- Closes a small gear case and carries the wheel axle's outer bearing. Two a toy, 400,000 a year.
- Datum: axle axis at the case's rim; z outward.
- Case, moulded acetal: 23 mm across, flat at y = 8.1. Screw bosses (1.4 mm) at (-8, -0.7) and (6.5, 4.8), tops at z = -1. Locating hole 1.15 at (7.3, -6.8); slot 1.15 x 1.5 at (-7.8, 6.1), pointing at it.
- Axle: 2.5 journal; 3.4 collar ending at z = 0.5; inner bearing centred at z = -6.1.
- Gear pins, 0.8, held by the case: (1.47, -5.2) to z = -0.6, (5.23, -1.33) to 0.7. Their gears end at -2.2 and -0.3.
- Output gear on the axle: 8.5 across, z = -1.8 to -0.3; its 3.8 hub ends at z = 0.
- Motor face: z = -5.7 at (-3.9, -5.8); must not creep out.
- Body shell outside: inner face z = 1.4, hole 5.65. Wheel parts start at 2.9.
- Load: 50 N radial at z = 2.5.

The cover is bearing and lid in one, so it is moulded in acetal, which runs on steel without a bush. The bore is 2.6 mm and 2.1 mm long. From the 50 N it carries 50 x 8.6 / 7.85 = 55 N, or 10 MPa. Its 5.6 mm nose reaches through the shell's hole to z = 2.8, just past the load's plane.

Two mouldings never shrink quite alike. One 1.1 mm dowel in the round hole therefore locates the cover, and the other, in the slot, only stops it turning. The case alone places the gear pins. The cover's 0.9 mm holes leave them 0.1 mm and back them only under a shock.

Posts end 0.2 mm above the two gears and hold them down. The first post is cut away where the output gear runs past. A rib reaches down to 0.2 mm from the motor's face and keeps it in. The plate is 1 mm thick, with cups that sink the screw heads.

CAD program (CadQuery, mm):

```python
"""Gearbox cover. Its z = 0 is the case's rim; sizes that end in _W run outward from the toy's middle, where the rim is at COVER_W."""

import math
import cadquery as cq

DRAFT = 1
FINE_DRAFT = 0.6
PLAY = 0.1
MODULE, PINION_TEETH, WHEEL_TEETH, SHIFT = 0.3, 9, 27, 0.3
CENTRES = MODULE * (PINION_TEETH + WHEEL_TEETH) / 2
JOURNAL_PLAY = 0.1
MOTOR_AT = (-3.9, -5.8)
MOTOR_W = 11
KEEPER_R, KEEPER_ANGLE, KEEPER_L, KEEPER_T = 2.7, 170, 2.4, 1.1  # the rib that keeps a motor in
COVER_W = 16.7
COVER_T = 1
CASE_R = 11.5
CASE_TOP = 8.1
AXLE_JOURNAL_D = 2.5
AXLE_COLLAR_T = 0.5
PIN_L = 6
POST_D = 3.2
FIRST_PIN_W = 10.1
PIN_HOLE_D, PIN_LEAD = 0.9, 0.1  # in the cover, which backs the pins' ends; the case alone places them
FIRST_L, SECOND_L = 2.7, 3
END_PLAY = 0.2  # under the cover; with 0.1 over the case's own post a gear floats 0.3
FIRST_GEAR_W = 11.8
SECOND_GEAR_W = 13.4
OUTPUT_GEAR_W = 14.9
OUTPUT_HUB_D = 3.8
OUTPUT_L = 1.8
BEARING_D, BEARING_W, SHOULDER_D, SHOULDER_W = 5.6, 19.5, 7.6, 18
CASE_SCREWS = [(-8, -0.7), (6.5, 4.8)]
CASE_HOLE_D = 1.6
CUP_D, CUP_BORE, CUP_W, CUP_SEAT_W = 4.7, 3, 15.7, 16.5
DOWELS = [(7.3, -6.8), (-7.8, 6.1)]  # the first, beside the gear pins, locates the cover; the second only clocks it
DOWEL_D = 1.1
DOWEL_L = 1.2


def polar(radius, angle):
    return radius * math.cos(math.radians(angle)), radius * math.sin(math.radians(angle))


def bearing(a, b):
    return math.degrees(math.atan2(b[1] - a[1], b[0] - a[0]))


FIRST_BEARING = bearing((0, 0), MOTOR_AT) + math.degrees(math.acos(math.hypot(*MOTOR_AT) / (2 * CENTRES)))
FIRST_AT, SECOND_AT = polar(CENTRES, FIRST_BEARING), polar(CENTRES, FIRST_BEARING + 60)
AXLE_COLLAR_W = OUTPUT_GEAR_W + OUTPUT_L


def case_outline(inset=0.0):
    """A gear case is round to suit the body shell, with a flat on top that clocks it."""
    radius, top = CASE_R - inset, CASE_TOP - inset
    half_flat = math.sqrt(radius**2 - top**2)
    return cq.Workplane("XY").moveTo(-half_flat, top).threePointArc((0, -radius), (half_flat, top)).close()


def post(pin_at, wheel_at, end):
    """A post round a gear pin, relieved where the neighbouring wheel runs past."""
    wheel = cq.Workplane("XY").moveTo(*wheel_at).circle(MODULE * (WHEEL_TEETH / 2 + 1 - SHIFT) + 2 * PLAY).extrude(end)
    return cq.Workplane("XY").moveTo(*pin_at).circle(POST_D / 2).extrude(end).cut(wheel)


def from_below(x, y, z):
    """A workplane that faces down, for holes drilled from the cover's inside."""
    return cq.Workplane(cq.Plane(origin=(x, y, z), xDir=(1, 0, 0), normal=(0, 0, -1)))


hub_end, first_end, second_end = (w + END_PLAY - COVER_W for w in (AXLE_COLLAR_W + AXLE_COLLAR_T, FIRST_GEAR_W + FIRST_L, SECOND_GEAR_W + SECOND_L))
keeper_x, keeper_y = polar(KEEPER_R, KEEPER_ANGLE)
keeper = (
    cq.Workplane("XY", origin=(0, 0, MOTOR_W + END_PLAY - COVER_W))
    .moveTo(MOTOR_AT[0] + keeper_x, MOTOR_AT[1] + keeper_y)
    .slot2D(KEEPER_L, KEEPER_T, KEEPER_ANGLE + 90)
    .extrude(COVER_W - MOTOR_W - END_PLAY, taper=-FINE_DRAFT)
)
cover = (
    case_outline(0.07)
    .extrude(COVER_T, taper=DRAFT)
    .union(cq.Workplane("XY").circle(SHOULDER_D / 2).extrude(SHOULDER_W - COVER_W))
    .union(cq.Workplane("XY").circle(BEARING_D / 2).extrude(BEARING_W - COVER_W))
    .edges(">Z")
    .chamfer(0.3)
    .union(cq.Workplane("XY").pushPoints(DOWELS).circle(DOWEL_D / 2).extrude(-DOWEL_L))
    .edges("<Z")
    .chamfer(0.15)
    .union(cq.Workplane("XY").pushPoints(CASE_SCREWS).circle(CUP_D / 2).extrude(CUP_W - COVER_W))
    .copyWorkplane(cq.Workplane("XY", origin=(0, 0, COVER_T)))
    .pushPoints(CASE_SCREWS)
    .cboreHole(CASE_HOLE_D, CUP_BORE, COVER_W + COVER_T - CUP_SEAT_W)
    .union(keeper)
)
# Posts that hold the compound gears down and take the pins' ends
for at, end, depth in ((FIRST_AT, first_end, FIRST_PIN_W + PIN_L + PLAY - COVER_W - first_end), (SECOND_AT, second_end, None)):
    cover = (
        cover.union(post(at, (0, 0), end))
        .copyWorkplane(from_below(*at, end))
        .cskHole(PIN_HOLE_D, PIN_HOLE_D + 2 * PIN_LEAD, 82, depth)
    )
cover = (
    cover.cut(cq.Workplane("XY").circle(OUTPUT_HUB_D / 2 + 2 * PLAY).extrude(hub_end))
    .copyWorkplane(from_below(0, 0, hub_end))
    .cskHole(AXLE_JOURNAL_D + JOURNAL_PLAY, AXLE_JOURNAL_D + 2 * 0.15, 82)
)

result = cover
```
